- Carries a servo's torque from its gear to a sprung coupling sleeve: 0.1 N m, 0.2 N m peak, both ways.
- Datum: front face of the front bearing; forward is positive.
- Two bearings, bore 3 mm, inner ring 4.3 mm outside, fill 0 to −9 mm. Their outer rings and housing stand still.
- Gear behind them: D-bore 3.04 mm, flat 1.02 mm from the axis; it ends on a seat at −12.5 mm.
- Sleeve: 4 mm bore, closed at 15.4 mm when seated. A 2 mm cross pin at 9.9 mm drives it. The sleeve slides 2.6 mm back and 0.8 mm forward from there.
- Spring: 7 mm outside, 5.7 mm inside, from 1.1 mm to the sleeve; 7 to 12 N.
- 3,000 needed yearly, in a dry housing.

Everything here is round except one slot and one flat, so the shaft is turned from 303 bar and then milled. The rear journal is 2.98 mm, which leaves room for adhesive in the bearings; a press fit would take up the play of such small ones. A flat 1.0 mm from the axis drives the gear.

In front of the bearings a 4.1 mm step, 0.4 mm long, touches the inner ring only and holds the 7.4 mm collar clear of the fixed parts. The collar carries the spring, and a 5.5 mm pilot centres it.

The front is 3.96 mm across, for the sleeve's 4 mm bore. Its slot is 2.03 mm wide, so the pin slides with 0.03 mm of play, and is long enough for the full 3.4 mm of travel. The shaft runs on 0.9 mm past the slot, which ties the two legs together. It ends at 12.6 mm, 0.2 mm short of the sleeve's closed end when that is pushed fully back.

The model, in build123d:

```python
"""Output shaft. Runs in two bearings; the pin of the sleeve (here the dog) slides in its slot and the gear sits on its flat.
Z points forward; the front bearing's front face, the brief's datum, lies at Z = -26.5 (CHASSIS_FRONT)."""

import math
from build123d import *

CHASSIS_FRONT = -26.5
BEARING_BORE = 3
BEARING_W = 3
BEARING_SPAN = 3
BEARING_SEAT = CHASSIS_FRONT - 2 * BEARING_W - BEARING_SPAN
JOURNAL_FIT = BEARING_BORE - 0.02
FLAT = 1
SHAFT_END = -39
SHAFT_D, SHAFT_TIP, COLLAR_D, COLLAR_Z, SPRING_PILOT = 3.96, -13.9, 7.4, -25.4, 5.5
DOG_TRAVEL, DOG_LIFT = 2.6, 0.8  # the sleeve's travel from its seat: back, and forward
DOG_PIN_D = 2
DOG_PIN_Z = -16.6


def outline(corners, inset=0.0, plane=Plane.XY):
    """A closed line through corners (x, y, radius), moved inward by inset."""
    points = [Vector(c[0], c[1]) for c in corners]
    before, after = points[-1:] + points[:-1], points[1:] + points[:1]
    hand = math.copysign(1, sum(a.cross(b).Z for a, b in zip(points, after)))
    arcs = []
    for last, here, following, corner in zip(before, points, after, corners):
        come, go = (here - last).normalized(), (following - here).normalized()
        turn = math.atan2(come.cross(go).Z, come.dot(go))
        left = Vector(0, 0, 1).cross((come + go).normalized())
        tip = here + left * (hand * inset / math.cos(turn / 2))
        r = max(corner[2] - inset * hand * math.copysign(1, turn), 0.1) if len(corner) > 2 else 0
        reach, rise = r * abs(math.tan(turn / 2)), math.copysign(r / math.cos(turn / 2) - r, turn)
        arcs.append([plane.from_local_coords(p) for p in (tip - come * reach, tip + left * rise, tip + go * reach)])
    edges = []
    for arc, following in zip(arcs, arcs[1:] + arcs[:1]):
        if arc[0] != arc[2]:
            edges.append(Edge.make_three_point_arc(*arc))
        edges.append(Edge.make_line(arc[2], following[0]))
    return Wire(edges)


def profile(points):
    """A half section (radius, height) to revolve about Z."""
    return Face(outline(points, 0, Plane.XZ))


SHAFT_FRONT = [(SHAFT_D / 2 - 0.4, SHAFT_TIP), (SHAFT_D / 2, SHAFT_TIP - 0.4), (SHAFT_D / 2, COLLAR_Z + 0.8), (SPRING_PILOT / 2, COLLAR_Z + 0.8), (SPRING_PILOT / 2, COLLAR_Z), (COLLAR_D / 2, COLLAR_Z)]
SHAFT_REAR = [(1.2, SHAFT_END), (JOURNAL_FIT / 2, SHAFT_END + 0.3), (JOURNAL_FIT / 2, CHASSIS_FRONT), (2.05, CHASSIS_FRONT), (2.05, CHASSIS_FRONT + 0.4), (COLLAR_D / 2, CHASSIS_FRONT + 0.4)]
SLOT_W, SLOT_L, SHAFT_FLAT = DOG_PIN_D + 0.03, DOG_TRAVEL + DOG_LIFT, BEARING_SEAT + 0.2

with BuildPart() as shaft:
    revolve(profile([(0, SHAFT_TIP), *SHAFT_FRONT, *SHAFT_REAR[::-1], (0, SHAFT_END)]), Axis.Z)
    with BuildSketch(Plane.YZ):
        with Locations((0, DOG_PIN_Z + DOG_LIFT - SLOT_L / 2)):
            SlotCenterToCenter(SLOT_L, SLOT_W, rotation=90)
    extrude(amount=SHAFT_D, both=True, mode=Mode.SUBTRACT)
    with Locations((FLAT, 0, SHAFT_FLAT)):
        Box(1, 4, 5, align=(Align.MIN, Align.CENTER, Align.MAX), mode=Mode.SUBTRACT)

result = shaft.part
```
